- Lifts one corner of a 26 g toy quadcopter; turns anticlockwise seen from above.
- Must lift at least 11.3 g at 31,000 rpm. The motor gives 0.5 mN·m at that speed.
- Pressed on a plain steel shaft, Ø0.8, that stands 3.35 mm out of the motor pod's top face. It is pulled off and replaced by hand, without tools.
- The pod's top doesn't turn, and nothing may rub on it.
- Room: up to 4.5 mm above the pod's top face, and a tip radius of 24 mm.
- It will hit furniture and fingers at speed.
- Two per aircraft, 400,000 a year.

Torque sets the diameter. At 40.6 mm the blades should take the motor's 0.5 mN·m at 31,000 rpm and lift about 12.5 g, to be tested. Torque grows with the fifth power of diameter, so filling the 24 mm radius would ask 0.5 × (24/20.3)⁵ = 1.2 mN·m.

The blade angle falls from 28° beside the hub to 9° at the tip, for a pitch of about 21 mm over the outer half. The chord is widest, 6.7 mm seen from above, two thirds of the way out. The sections are cambered, 0.95 mm thick over most of the span, with edges rounded down to 0.3 mm.

Polypropylene bends in a knock at a tip speed of 66 m/s, where a brittle plastic would splinter. It is injection-moulded.

The Ø3.8 hub has a square bore, 0.71 mm between flats. Four flats yield on the round shaft and grip it without straining the hub. The hub's foot runs 0.3 mm above the pod.

Without a mark, nothing would tell the propeller from its mirror image, which the two clockwise motors carry on equal shafts. On the wrong motor it pushes down, and the aircraft tips over at take-off. So a letter A, 1.5 mm high and 0.2 mm deep, is sunk into the hub's flat top; a raised one would stand out of the 4.5 mm of room, which the hub fills. Propellers on the same diagonal carry the same letter, so the one opposite shows which to fit.

The clockwise propeller's designer is asked to sink a B of the same height and depth in place of the A, which would still read as an A when mirrored with the rest.

The part in CadQuery (millimetres):

```python
"""Propeller CCW. The blades' mid plane is z = 0, 2.2 mm above the pod's top face.

POD_TOP, MOTOR_FACE, HEIGHT, BLADE_Z and HUB_FOOT are heights from the aircraft's feet.
"""

import math
import cadquery as cq

STOUT = 1.15
EDGE_ROUND = 0.4
LEAD_IN, LEAD_IN_DEEP = 0.2, 0.3  # chamfer of a peg or a bore
CRUSH = 0.09  # on the diameter: press fits bear on ribs or flats that yield, so the hubs round them are hardly strained
POD_TOP = 23.5
MOTOR_SHAFT = 0.8
MOTOR_E = 4.5
MOTOR_FACE = POD_TOP - STOUT
HEIGHT = 28
PROP_R, BLADE_Z = 20.3, 25.7
HUB_R, HUB_FOOT, HUB_FOOT_R = 1.9, 23.8, 1.55
SECTIONS = [(1, 1.55, 31, 1.9, 0.05), (3, 1.8, 28, 1.1, 0.1), (6, 2.45, 24, 0.95, 0.2), (10, 3.15, 18, 0.95, 0.25), (13.5, 3.35, 14, 0.95, 0.25),
            (16.8, 2.9, 11, 0.95, 0.2), (18.7, 2.15, 10, 0.9, 0.12), (19.7, 1.35, 9, 0.85, 0.06), (20.15, 0.7, 9, 0.75, 0.02), (PROP_R, 0.25, 9, 0.55, 0)]
BLADE_EDGE = 0.3  # land left at the rounded nose and at the trailing edge
AIRFOIL = [(0, 0, 0), (0.04, 0.2, 1.35), (0.7, 2, 1.3), (1, 0, 0)]  # poles from the nose: shares of chord, camber and thickness
# The letter A, 1.5 mm high: its outline, and the eye that stays standing in it
LETTER = [(-0.75, -0.75), (-0.45, -0.75), (-0.29, -0.35), (0.29, -0.35), (0.45, -0.75), (0.75, -0.75), (0.15, 0.75), (-0.15, 0.75)]
LETTER_EYE = [(-0.19, -0.1), (0.19, -0.1), (0, 0.375)]
LETTER_DEEP = 0.2


def lean(height, angle):
    """How far a drafted wall moves over a height."""
    return height * math.tan(math.radians(angle))


def turned(profile):
    """A profile (radius, height) revolved about z."""
    return cq.Workplane("XZ").polyline(profile).close().revolve(360, (0, 0), (0, 1))


def blade_skin(section, side):
    """The poles (y, z) of a blade section's upper (1) or lower (-1) face. The leading edge is at +y."""
    r, half, angle, thick, camber = section
    poles = [(half * (1 - 2 * along), bow * camber + side * (BLADE_EDGE + full * (thick - BLADE_EDGE)) / 2) for along, bow, full in AIRFOIL]
    return [(y, lean(y, angle) + z) for y, z in poles]


def blade():
    outlines = []
    for section in SECTIONS:
        upper, lower = blade_skin(section, 1), blade_skin(section, -1)
        outline = (
            cq.Workplane("YZ", origin=(section[0], 0, 0))
            .bezier(upper)
            .lineTo(*lower[-1])
            .bezier(lower[::-1])
            .close()
        )
        outlines.append(outline.val())
    return cq.Workplane(obj=cq.Solid.makeLoft(outlines))


def make_propeller_ccw():
    top, foot = HEIGHT - BLADE_Z, HUB_FOOT - BLADE_Z
    flats, bore_end = MOTOR_SHAFT - CRUSH, MOTOR_FACE + MOTOR_E - BLADE_Z
    hub = turned([(0, foot), (HUB_FOOT_R, foot), (HUB_R, foot + 0.6), (HUB_R, top - 1), (HUB_R - 0.02, top), (0, top)])
    hub = hub.faces(">Z").edges().fillet(EDGE_ROUND)
    one_blade = blade()
    propeller = hub.union(one_blade).union(one_blade.rotate((0, 0, 0), (0, 0, 1), 180))

    # A square bore with a round lead-in: its four flats grip the 0.8 mm shaft
    bore = cq.Workplane("XY", origin=(0, 0, foot)).rect(flats, flats).extrude(bore_end - foot)
    mouth = MOTOR_SHAFT / 2 + LEAD_IN
    lead_in = turned([(0, foot), (mouth, foot), (mouth - LEAD_IN_DEEP, foot + LEAD_IN_DEEP), (0, foot + LEAD_IN_DEEP)])
    propeller = propeller.cut(bore).cut(lead_in)

    # The letter in the hub's top tells it from the clockwise propeller, which is to have a B
    letter = (
        cq.Workplane("XY", origin=(0, 0, top - LETTER_DEEP))
        .polyline(LETTER).close()
        .polyline(LETTER_EYE).close()
        .extrude(LETTER_DEEP)
    )
    return propeller.cut(letter)


result = make_propeller_ccw()
```
